- Purpose: a window in the floor of a vacuum chamber. Lamps below it shine through to a translucent plate above.
- Seat: a round recess from below, 66.4 mm across and 6 mm deep, ending at a flat ledge with a 60 mm opening.
- Vacuum is above the window and room air below. The worst difference is 0.8 bar, switched at every work cycle.
- Lamp board: its face is 9.4 mm below the ledge; leave 3 mm for the lamps.
- Above the ledge there is 4 mm of free height.
- It must be airtight at its rim and clear. It is not touched or cleaned in use.
- Room temperature; 20 a year.

The pressure pushes the window up against its ledge, so the seat carries it and the joint only has to seal. A flat disc is enough: clear acrylic, 66 mm across and 4 mm thick. It drops into the recess with 0.2 mm all round and overlaps the ledge by 3 mm. A bed of silicone makes it airtight.

The thickness comes from bending. At 0.8 bar a disc free at its rim sees about 5.7 MPa (1.26 × 0.08 × (30 / 4)²), roughly a tenth of acrylic's short-term strength, which leaves room for repeated loading. It bows about 0.2 mm into the 4 mm above it. Below, 5.4 mm remains to the lamp board.

Laser cutting from sheet gives the round outline with smooth edges and needs no tool. The faces stay as supplied, so they need no polishing.

The part in CadQuery (millimetres):

```python
"""Light pane."""

import cadquery as cq

PANE_D = 66
PANE_T = 4

result = cq.Workplane("XY").circle(PANE_D / 2).extrude(PANE_T)
```
